Each door of a stainless pass box turns on two short pivots, one at the top edge of the leaf and one at the bottom. The part to design is that pivot. Distances are from the leaf's edge.

- **Outward:** a lined bush with an 8 mm bore runs from 0.5 to 6 mm. A fixed surface follows at 6.5 mm. The leaf has 0.5 mm of end play.
- **Inward:** a steel block, 24 mm deep with a reamed 10 mm bore, lies behind a 1.2 mm sheet wall with a 10.5 mm hole.
- **Thrust washer:** 8 x 14 x 0.5 mm, flat on the leaf's edge at the bottom.
- **Motion:** 120° by hand, without noticeable shake.
- **Load:** 900 N sideways on each pivot, about 3 mm off the leaf, when someone leans on the open door.
- **Surroundings:** daily wiping with 70% isopropyl alcohol, no lubrication.

The works need 2400 a year.

A stepped pin suits the two bores: an 8 mm journal for the bush and a 10 mm shank for the leaf. It is turned from cold-drawn 304, which stands the alcohol. Journal, shoulder and shank are cut in one chucking, so they share one axis and the door does not wobble.

The journal is 7.97 mm, 0.03 mm under the bush's bore. It is 5.5 mm long and ends 1 mm short of the fixed surface, so it cannot touch even when the leaf rises by its 0.5 mm of play. Under 900 N at 3 mm its bending stress is 900 x 3 / 50 mm³ = 54 MPa.

The shank is 10.04 mm by 16 long and is pressed in; 14.8 mm of it lies in the block. The press fit needs no screw or weld near the bearing. The shoulder ends flush with the leaf's edge, so the thrust washer lies flat.

Both ends have 0.5 mm chamfers, which lead the pin into its two bores.

The model, in OpenSCAD:

```openscad
// Pivot pin. Of cold-drawn bar; the shoulder lies on z = 0, flush with the leaf's edge.

$fn = 96;

PIVOT_D = 8;
// journal
PIVOT_L = 5.5;
PIVOT_PLAY = 0.03;
PIVOT_LEAD = 0.5;
// pressed into the leaf
PIVOT_SHANK = 10;
PIVOT_SHANK_L = 16;
PIVOT_GRIP = 0.04;

module pin() {
    journal_r = (PIVOT_D - PIVOT_PLAY) / 2;
    shank_r = (PIVOT_SHANK + PIVOT_GRIP) / 2;

    rotate_extrude()
        polygon([
            [0, -PIVOT_SHANK_L],
            [shank_r - PIVOT_LEAD, -PIVOT_SHANK_L],
            [shank_r, -PIVOT_SHANK_L + PIVOT_LEAD],
            [shank_r, 0],
            [journal_r, 0],
            [journal_r, PIVOT_L - PIVOT_LEAD],
            [journal_r - PIVOT_LEAD, PIVOT_L],
            [0, PIVOT_L]
        ]);
}

pin();
```
